A 58 kg truck battery stands on a tray with its back against a steel bulkhead. Its foot is held; its top is not. Please hold the top against tipping forward and hopping, with something that a fitter removes in a minute, since the battery comes out forwards.

Zero is the bulkhead's face and the battery's lid. The battery's front is at 182 mm. The bulkhead has two M8 threads, 44 mm apart and 24 mm above the lid, driven from the front. A self-adhesive rubber pad, 60 x 20 x 5 mm, must press on the battery's front with its middle 20 mm below the lid. The power plug crosses above the lid from 107 to 177 mm, its underside 4 mm up.

Take half the battery's weight at 1 g, 285 N, forward at the pad. Dry, under covers. 400 a year.

The plug leaves only 4 mm over the lid, so whatever crosses there must be thin. I use a strap of 3 mm S235, 76 mm wide, which passes under the plug with 1 mm to spare. It is cut flat by laser and bent twice, which needs no tool of its own at this volume.

The rear flange rises 37 mm up the bulkhead and has two 9 mm holes for the M8 screws. The strap then lies on the lid, which stops hopping, and its front lip hangs 35 mm below the lid. The lip's inner face is 4.4 mm ahead of the battery, so the 5 mm pad is squeezed by 0.6 mm and the battery cannot rattle.

The 285 N act 44 mm below the screws: 12.5 N m. Across the holes 58 mm of width remain, which gives about 144 MPa, under the steel's 235. With the power plug pulled and two screws out, the strap comes away forwards. It is powder-coated.

The part in FreeCAD (millimetres):

```python
"""Battery clamp.

x points forward and z up, both from the truck's origin: the bulkhead's face is at x = 208 and the battery's lid at z = 970. y = 0 is the strap's middle.
"""

import math

import FreeCAD as App
import Part
from FreeCAD import Vector

CLEAR = {3: 3.4, 4: 4.5, 5: 5.5, 6: 6.6, 8: 9, 10: 11, 12: 13.5}  # ISO 273 clearance holes
SIDES = (1, -1)
MAST_X = 68
MAST_DEPTH = 130
MAST_FRONT = MAST_X + MAST_DEPTH
BULKHEAD_T = 10
BULKHEAD_FACE = MAST_FRONT + BULKHEAD_T
BATTERY_SIZE = (182, 420, 450)
BATTERY_Y = -115
BATTERY_Z = 520
CLAMP_T = 3
BATTERY_TOP = BATTERY_Z + BATTERY_SIZE[2]
PAD_GAP = 4.4
CLAMP_Y = BATTERY_Y - 60
CLAMP_BOLTS = [(CLAMP_Y + s * 22, BATTERY_TOP + 24) for s in SIDES]

BATTERY_X = BULKHEAD_FACE
BATTERY_FRONT = BATTERY_X + BATTERY_SIZE[0]


def line(x1, z1, x2, z2):
    """A straight edge on the strap's side, y = -38."""
    return Part.LineSegment(Vector(x1, -38, z1), Vector(x2, -38, z2)).toShape()


def bend(x, z, r, side):
    """A quarter circle round (x, z): up and forward of it for side 1, down and back for side -1."""
    d = side * r
    m = d * math.sqrt(0.5)
    return Part.Arc(Vector(x + d, -38, z), Vector(x + m, -38, z + m), Vector(x, -38, z + d)).toShape()


def make_battery_clamp():
    t, front = CLAMP_T, BATTERY_FRONT + PAD_GAP + CLAMP_T
    back, top = BULKHEAD_FACE, BATTERY_TOP

    # Section of bent sheet, with inside radius t
    section = Part.Wire([
        line(back + t, top + 37, back + t, top + 2 * t),
        bend(back + 2 * t, top + 2 * t, t, -1),
        line(back + 2 * t, top + t, front - 2 * t, top + t),
        bend(front - 2 * t, top - t, 2 * t, 1),
        line(front, top - t, front, top - 35),
        line(front, top - 35, front - t, top - 35),
        line(front - t, top - 35, front - t, top - t),
        bend(front - 2 * t, top - t, t, 1),
        line(front - 2 * t, top, back + 2 * t, top),
        bend(back + 2 * t, top + 2 * t, 2 * t, -1),
        line(back, top + 2 * t, back, top + 37),
        line(back, top + 37, back + t, top + 37),
    ])
    clamp = Part.Face(section).extrude(Vector(0, 76, 0))

    holes = [
        Part.makeCylinder(CLEAR[8] / 2, t + 2, Vector(back - 1, s * 22, CLAMP_BOLTS[0][1]), Vector(1, 0, 0))
        for s in SIDES
    ]
    return clamp.cut(holes)


result = make_battery_clamp()
Part.show(result)
```
